A screw hoist lifts the head of a vacuum chamber. This part is its foot: it joins motor, lead screw and column to the console frame.

Heights are from the motor's mounting face, on the screw's axis.

- Two steel uprights stand 110 mm apart, the axis midway. They cover 14 to 39 mm outboard of it. A cover lies 62 mm outboard.
- The motor hangs below: 90 mm square, with four M6 threads 16 deep on a 104 mm circle, at the corners.
- The screw has a 25 mm journal. Its collar, 37 mm across, lies from 29 to 39 mm and rests on a thrust bearing 25 × 42 × 11.
- An M6 set screw in the collar, at 33 mm, must be reached with the column in place.
- The steel column, 60 mm outside and 54 inside, stands at 40 mm.
- Thrust: 4500 N, at worst 6000 N.
- 20 a year.

Motor, bearing and column must stand square to one axis, so their seats are cut in one block of S235. It is milled, and steel lets it be welded to the uprights and the column.

The base is 100 × 110 × 15 mm and fills the gap between the uprights. A boss 90 mm square raises the top to 40 mm for the column. Its 42.1 mm bore takes in the bearing and the screw's collar and leaves 18 mm of metal under the bearing. A 26 mm hole passes the journal.

An 8 mm slot runs from the bore to the boss's outboard side, so a key reaches the set screw under the column's foot.

The motor screws' heads sit at 32 mm, so M6 × 45 screws go 13 mm into the motor.

At 6000 N each upright takes 3000 N, 10 mm from the boss. If only the 25 mm of base beside the upright works, that is 30 N m on 937 mm³, or 32 MPa. The uprights' middle lies 26.5 mm outboard of the axis, so 3000 N also twist the same 25 × 15 mm with 80 N m, which is 60 MPa of shear. Together they come to 109 MPa with no help from the column, under half of the 235 MPa at which S235 yields.

The model, in OpenSCAD:

```openscad
// Hoist shelf.

$fn = 96;

LARGE_MOTOR = [90, 60, 104, 6, 15, 38];  // square, gearhead, circle, screw, shaft, shaft length
SHELF_T = 15;
COLUMN_FOOT_T = 25;
HOIST_BAY = 110;
SHELF_SEAT = 32;  // of the motor's screws

top = SHELF_T + COLUMN_FOOT_T;
eps = 0.01;

module slab(width, depth, height, r = 0) {
    linear_extrude(height)
        offset(r = r)
            square([width - 2 * r, depth - 2 * r], center = true);
}

// Opens the top face; z0 is the floor of the hole.
module drill(d, z0) {
    translate([0, 0, z0])
        cylinder(d = d, h = top - z0 + eps);
}

module motor_holes(motor) {
    for (k = [0 : 3])
        rotate([0, 0, 45 + 90 * k])
            translate([motor[2] / 2, 0, 0])
                children();
}

difference() {
    union() {
        slab(100, HOIST_BAY, SHELF_T);
        slab(90, 90, top, r = 4);
    }

    drill(26, -eps);
    drill(42.1, SHELF_T + 3);

    motor_holes(LARGE_MOTOR) {
        drill(6.6, -eps);
        drill(11, SHELF_SEAT);
    }

    // way to the set screw
    translate([0, -4, SHELF_T + 13])
        cube([45 + eps, 8, top - SHELF_T - 13 + eps]);
}
```
